Needed: 2,400 a year of a fixed piston for a small air gripper. It stands on a cover while a cylinder slides over it, and air reaches the cylinder through it.

Heights are from the face it stands on.
- Cover: round seat, 16 mm H7, 1.5 deep. An M3 screw enters 6.7 mm from below, 4 mm off the axis. A 2.5 mm air feed arrives 4 mm off the axis on the opposite side and is sealed by a 3 × 1.5 O-ring.
- Cylinder: 16 mm bore. Its mouth moves between heights 1.5 and 13.5 and has a 1.4 mm lead-in; its floor moves between 23.5 and 35.5. It can wander about 0.1 mm off the axis and must not load the piston sideways.
- Seal: 12 × 2 O-ring, which must stay in the straight bore.
- Load: 141 N towards the cover at 7 bar.
- Dry, filtered air.

Air pressure pushes this piston onto its seat, so one M3 screw is enough and 6061-T6 is strong enough. It is a round part, turned in one chucking with the foot outward, parted off, then drilled from the foot and anodised.

The length is 22 mm, 1.5 mm short of the bore's floor at its nearest. The groove is centred at 18.5 mm, which keeps the seal at least 2.3 mm inside the straight bore at full travel. Its 12.4 mm floor leaves 1.8 mm for a 2 mm cord, a squeeze of one tenth.

The head is 15.7 mm across. That is 0.15 mm a side, more than the cylinder can wander, so only the seal touches. The foot is 15.97 mm and centres the piston; the screw clocks it. The 2.5 mm air hole runs right through and passes 0.95 mm inside the groove's floor. Behind the head the waist is 14 mm.

The model, in CadQuery:

```python
"""Piston. The foot stands on z = 0, with the screw's thread at +X and the air hole at -X."""

from math import radians, tan
import cadquery as cq

EDGE = 0.3  # chamfer of the foot
MOUTH = 0.2  # chamfer of the screw's hole
BORE = 16  # H7, honed to Ra 0.4 or finer after anodising
M3 = (3, 0.5, 2.5)
DRILL_POINT = 118
SCREW_THREAD_DEPTH = 7.5
PISTON_D = BORE - 0.3  # the head has more room than the cylinder has play, so only the seal touches the bore
PISTON_LENGTH, WAIST_D = 22, 14
FOOT_LENGTH, HEAD_LENGTH, PISTON_LEAD = 2, 7, 0.4
GROOVE_D, GROOVE_WIDTH, GROOVE_Z = 12.4, 2.65, 18.5  # squeezes the seal by a tenth
HOLE_OFFSET = 4  # of the screw, and of the air hole opposite it
SEAT_D = 16
FOOT_D = SEAT_D - 0.03  # h7; anodising leaves 0.02 of play
FOOT_RING_SEAT = 6.2
RING_SEAT_DEPTH = 1.2  # squeezes the O-ring under the foot by a fifth
AIR_D = 2.5


def point_length(d):
    """How far a drill's point runs ahead of its full diameter."""
    return d / 2 / tan(radians(DRILL_POINT / 2))


def tapped_hole(thread, depth, mouth):
    """A blind tapped hole up from z = 0: the thread, and its tap drill 1.5 pitches deeper."""
    d, pitch, drill = thread
    end = depth + 1.5 * pitch
    outline = [(0, 0), (d / 2 + mouth, 0), (d / 2, mouth), (d / 2, depth),
               (drill / 2, depth), (drill / 2, end), (0, end + point_length(drill))]
    return cq.Workplane("XZ").polyline(outline).close().revolve(360, (0, 0), (0, 1))


def piston_outline():
    """Radius and height from the foot up, without the seal's groove."""
    foot, waist, head, neck = FOOT_D / 2, WAIST_D / 2, PISTON_D / 2, PISTON_LENGTH - HEAD_LENGTH
    return [(foot - EDGE, 0), (foot, EDGE), (foot, FOOT_LENGTH), (waist, FOOT_LENGTH + foot - waist), (waist, neck - head + waist), (head, neck),
            (head, PISTON_LENGTH - PISTON_LEAD), (head - PISTON_LEAD, PISTON_LENGTH)]


groove = (
    cq.Workplane("XY", origin=(0, 0, GROOVE_Z - GROOVE_WIDTH / 2))
    .circle(BORE / 2)
    .circle(GROOVE_D / 2)
    .extrude(GROOVE_WIDTH)
)
screw_hole = tapped_hole(M3, SCREW_THREAD_DEPTH, MOUTH).translate((HOLE_OFFSET, 0, 0))
air_hole = (
    cq.Workplane("XY", origin=(-HOLE_OFFSET, 0, 0))
    .circle(FOOT_RING_SEAT / 2)
    .extrude(RING_SEAT_DEPTH)
    .circle(AIR_D / 2)
    .extrude(PISTON_LENGTH)
)

result = (
    cq.Workplane("XZ")
    .polyline([(0, 0), *piston_outline(), (0, PISTON_LENGTH)])
    .close()
    .revolve(360, (0, 0), (0, 1))
    .cut(groove)
    .cut(screw_hole)
    .cut(air_hole)
)
```
